A roller nut lies in the rear pocket of an actuator's hollow rod. This cap shuts it in and pulls the rod back when a welding gun opens.

Measured from the nut's rear face, backwards:
- the rod's internal thread, M44 x 1.5, runs from 0 to 8.5 mm, where the rod ends;
- the nut's end face is solid only between 36 and 41 mm diameter;
- a rubber stop ring, 42 mm outside and 30 mm bore, is put on the cap's rear face after tightening;
- a 20 mm screw turns through the middle. At the end of travel a hub boss 25 mm in diameter, with a snap ring of 27.3 mm outside diameter on it, comes up to the cap, and both must be free to enter it if the stop ring is crushed.

The cap may stand 1 mm out of the rod. Pull: 17.8 kN. Runs in grease; 1,200 a year.

A threaded ring does all of this. I turn it from C45, 9 mm long, so that it fills the thread and stands 0.5 mm proud: the stop ring then bears on the cap and not on the rod's edge.

With about 7 mm of full thread, 17.8 kN gives 17,800 / (π x 44 x 7 / 2) = 37 MPa in shear. On the nut's narrow end face it is about 59 MPa. Neither troubles C45.

The bore is 28 mm. It passes the hub boss with 1.5 mm all round and the snap ring with 0.35 mm, and still leaves a wide face behind the stop ring.

There is no room for a hexagon behind the rod, so the cap is tightened with a pin spanner. Four 4 mm holes, 5 mm deep on a 17.5 mm radius, take its pins, and the stop ring later covers them. The pull comes and goes with every weld and could work the cap loose, so it goes in with thread lock, on threads wiped free of grease. All edges are broken by 1 mm, which also starts the thread.

CAD program (FreeCAD, mm):

```python
"""Nut cap. z = 0 is its rear face, with the pin holes; the nut's rear face lies at z = 9."""

import math
import FreeCAD as App
import Part
from FreeCAD import Vector


def ring(radius, angles):
    return [(radius * math.cos(math.radians(a)), radius * math.sin(math.radians(a))) for a in angles]


EDGE = 0.5  # edge break where no other is given; this cap's is 1
CAP_THREAD, CAP_L, CAP_BORE, CAP_PINS, CAP_PIN_D, CAP_PIN_DEEP = 44, 9, 28, ring(17.5, range(45, 360, 90)), 4, 5


def drilled(d, deep):
    """A blind hole, down from z = 0, with the drill's point."""
    point = d / 2 / math.tan(math.radians(70))
    hole = Part.makeCylinder(d / 2, deep, Vector(0, 0, -deep))
    return hole.fuse(Part.makeCone(0, d / 2, point, Vector(0, 0, -deep - point)))


def from_rear(points, z):
    return [App.Placement(Vector(x, y, z), App.Rotation(Vector(1, 0, 0), 180)) for x, y in points]


def washer(d, hole, length, edge=EDGE):
    """A ring from z = 0 with all four edges broken."""
    body = Part.makeCylinder(d / 2, length).cut(Part.makeCylinder(hole / 2, length))
    return body.makeChamfer(edge, [e for e in body.Edges if isinstance(e.Curve, Part.Circle)])


cap = washer(CAP_THREAD, CAP_BORE, CAP_L, 1)
pin_hole = drilled(CAP_PIN_D, CAP_PIN_DEEP)
for place in from_rear(CAP_PINS, 0):  # for a pin spanner
    cap = cap.cut(pin_hole.transformed(place.toMatrix()))

result = cap
Part.show(result)
```
